This cover connects a vacuum line to a pump and holds the seat of its check valve. The pump's inlet pad slopes at 45°; the datum is the pad's centre.

- Pad: 60 mm along the pump, 78 mm up the slope. M6 threads at ±22 and ±32 mm, 11 mm deep. A valve room 36 mm across opens in its middle. At the pad's motor end the pump's bearing plate stands up to 11 mm above it, with its milled face in line with the pad's edge.
- Seal to the pad: O-ring 42 x 2 mm.
- Valve: a rubber-faced disc, 26 mm across, closes upward against this part 6 mm above the pad. A button 7.5 mm across stands 1.5 mm beyond the rubber. The disc opens 2.5 mm toward the pump.
- Line: G1/2 male fitting for an ISO 1179-1 port, coming vertically down. Under it sits a loose basket screen: rim 18.7 mm across and 7 mm high, basket 15 mm across and 11 mm deep.
- Nothing higher than 65 mm above the datum.
- Full vacuum inside, room air outside. Moist air, no corrosive gas.
- Make 1,500 a year.

The job is to turn a passage from vertical to a 45° face without an elbow that could leak. A sand casting in A356 does it in one piece, with the joint face, seat, port and the edge toward the motor milled.

The plate is 59.5 x 80 mm and 18 mm thick. Its face has a 1.5 mm groove that squeezes the 2 mm ring by a quarter while metal meets metal. Inside the ring, a 36 mm bore 6 mm deep ends in a flat seat round a 22 mm throat, so the 26 mm disc overlaps it by 2 mm all round.

An upright boss, 35 mm across, carries the port 36.5 mm above the datum, offset 17 mm to the outside. Its G1/2 thread is tapped 18 mm deep under a 29 mm spot face, with 7 mm of wall. Below the thread a 19 mm bore seats the screen's rim, whose top stands 3.4 mm up inside the thread and leaves 14.6 mm for the fitting; a 16 mm way takes the basket. The four screw heads are sunk to leave 11 mm of grip.

The plate's edge toward the motor is milled back to 29.5 mm from the pad's centre, which leaves a gap of 0.5 mm to the bearing plate. As cast it would clear by only 0.03 mm, less than a sand casting varies, and the cover might not go down on its pad. The 6.6 mm screw holes let the cover shift 0.3 mm, so at least 0.2 mm of the gap remains.

CAD program (FreeCAD, mm):

```python
"""Inlet cover.

The origin is the pad's centre. X runs along the pump toward the motor, Y up the slope and Z squarely out of the pad, so the vertical lies midway between Y and Z.
"""

import math
import FreeCAD as App
import Part
from FreeCAD import Vector


class Holes:
    def __init__(self, plane, places, d, depth, pitch=0):
        self.plane = plane
        self.places = places
        self.d = d
        self.depth = depth
        self.pitch = pitch


G12 = (20.955, 1.814)  # ISO 228 pipe thread: diameter, pitch
TAP_DRILLS = {G12: 19}


def polar(r, angle):
    return r * math.cos(math.radians(angle)), r * math.sin(math.radians(angle))


def corners(dx, dy):
    return [(i * dx / 2, j * dy / 2) for i, j in ((-1, -1), (1, -1), (1, 1), (-1, 1))]


DRAFT, STOCK = 1, 2  # of the sand castings
M6_CLEAR = 6.6
M6_SINK_D = 11
GROOVE_W = 2.7
GROOVE_DEPTH = 1.5
LENGTH = 60
PAD_W, PAD_SLANT = 78, 45
PAD_BOLTS = corners(44, 64)
VALVE_ROOM_D = 36
INLET_T, INLET_BOSS_R, INLET_BOSS_AT = 18, 17.5, (0, -17)
XY = App.Placement()
PORT = App.Placement(Vector(), App.Rotation(Vector(1, 0, 0), -PAD_SLANT)) * App.Placement(Vector(0, 0, 38), App.Rotation())
PORT_SPOT = Holes(PORT, [INLET_BOSS_AT], 29, -1.5)
INLET_TAP = Holes(PORT, [INLET_BOSS_AT], G12[0], PORT_SPOT.depth - 18, G12[1])  # ISO 1179-1 port G1/2 for the vacuum line: 18 of thread under a narrow spot face, 14.6 of it above the screen
SCREEN_SEAT = Holes(PORT, [INLET_BOSS_AT], TAP_DRILLS[G12], INLET_TAP.depth - 2 * G12[1])
INLET_WAY = Holes(PORT, [INLET_BOSS_AT], 16, -35)
VALVE_SEAT = Holes(XY, [(0, 0)], VALVE_ROOM_D, 6)
VALVE_THROAT = Holes(XY, [(0, 0)], 22, 14)
INLET_BOLTS = Holes(XY, PAD_BOLTS, M6_CLEAR, INLET_T)
INLET_GRIP = 11
INLET_SINKS = Holes(App.Placement(Vector(0, 0, INLET_GRIP + 17), App.Rotation()), PAD_BOLTS, M6_SINK_D, -17)
INLET_RING_D = 42
MOTOR_EDGE = 29.5  # milled, to clear the bearing plate by 0.5


def tap_drill(holes):
    """The drilling under a thread: core size, two pitches deeper."""
    d = TAP_DRILLS.get((holes.d, holes.pitch), holes.d - holes.pitch)
    return Holes(holes.plane, holes.places, d, holes.depth * (1 + 2 * holes.pitch / abs(holes.depth)))


def drill(part, *sets):
    for holes in sets:
        for x, y in holes.places:
            tool = Part.makeCylinder(holes.d / 2, abs(holes.depth), Vector(x, y, min(holes.depth, 0)))
            part = part.cut(tool.transformed(holes.plane.toMatrix()))
        if holes.pitch:
            part = drill(part, tap_drill(holes))
    return part


def level(part, z):
    """The edges that lie at one height."""
    return [e for e in part.Edges if all(abs(v.Z - z) < 0.01 for v in e.Vertexes)]


def above(shape, z):
    """What of the shape lies over a height."""
    return shape.common(Part.makeBox(200, 200, 100, Vector(-100, -100, z)))


def rounded(centres, r, z):
    """An outline of equal arcs about the centres, joined by lines."""
    turn = 360 / len(centres)
    arcs = []
    for i, (x, y) in enumerate(centres):
        start = (180 + i * turn) % 360
        arcs.append(Part.makeCircle(r, Vector(x, y, z), Vector(0, 0, 1), start, start + turn))
    edges = []
    for arc, following in zip(arcs, arcs[1:] + arcs[:1]):
        edges += [arc, Part.makeLine(arc.Vertexes[-1].Point, following.Vertexes[0].Point)]
    return Part.Wire(edges)


def tapered(centres, r, height, taper, z=0):
    """A rounded block that narrows upwards."""
    top_r = r - height * math.tan(math.radians(taper))
    return Part.makeLoft([rounded(centres, r, z), rounded(centres, top_r, z + height)], True, True)


def ring_groove(part, at, d, depth, width=GROOVE_W):
    ring = Part.makeCylinder(d / 2 + width, depth, Vector(*at, 0))
    ring = ring.cut(Part.makeCylinder(d / 2, depth, Vector(*at, 0)))
    return part.cut(ring)


def inlet_cover_casting():
    plate = tapered(corners(LENGTH - 2 * 7, PAD_W + 2 - 2 * 7), 7, INLET_T + STOCK, DRAFT, -STOCK)
    plate = plate.makeFillet(1.5, level(plate, INLET_T))

    left = Vector(*polar(INLET_BOSS_R, 182), 0)
    right = Vector(*polar(INLET_BOSS_R, -2), 0)
    arc = Part.Arc(left, Vector(0, -INLET_BOSS_R, 0), right).toShape()
    sides = Part.makePolygon([right, Vector(INLET_BOSS_R + 1, 30, 0), Vector(-INLET_BOSS_R - 1, 30, 0), left])
    boss = Part.Face(Part.Wire([arc] + sides.Edges)).extrude(Vector(0, 0, 50))
    boss_place = PORT * App.Placement(Vector(*INLET_BOSS_AT, -50), App.Rotation())
    boss = boss.transformed(boss_place.toMatrix())

    # blank for a side port
    blank = tapered([(0, -37 - 13), (0, -37 + 13)], 26 / 2, INLET_BOSS_R + 1.5, 2)
    blank_place = PORT * App.Placement(Vector(0, INLET_BOSS_AT[1], 0), App.Rotation(Vector(1, 0, 0), 90))
    blank = blank.transformed(blank_place.toMatrix())

    part = above(boss.fuse(blank).removeSplitter(), INLET_T)
    return part.fuse(plate).removeSplitter()


part = above(inlet_cover_casting(), 0)
part = part.cut(Part.makeBox(10, 200, 100, Vector(MOTOR_EDGE, -100, -1)))
part = ring_groove(part, (0, 0), INLET_RING_D, GROOVE_DEPTH)
part = drill(part, PORT_SPOT, INLET_TAP, SCREEN_SEAT, INLET_WAY, VALVE_SEAT, VALVE_THROAT, INLET_BOLTS, INLET_SINKS)

result = part.removeSplitter()
Part.show(result)
```
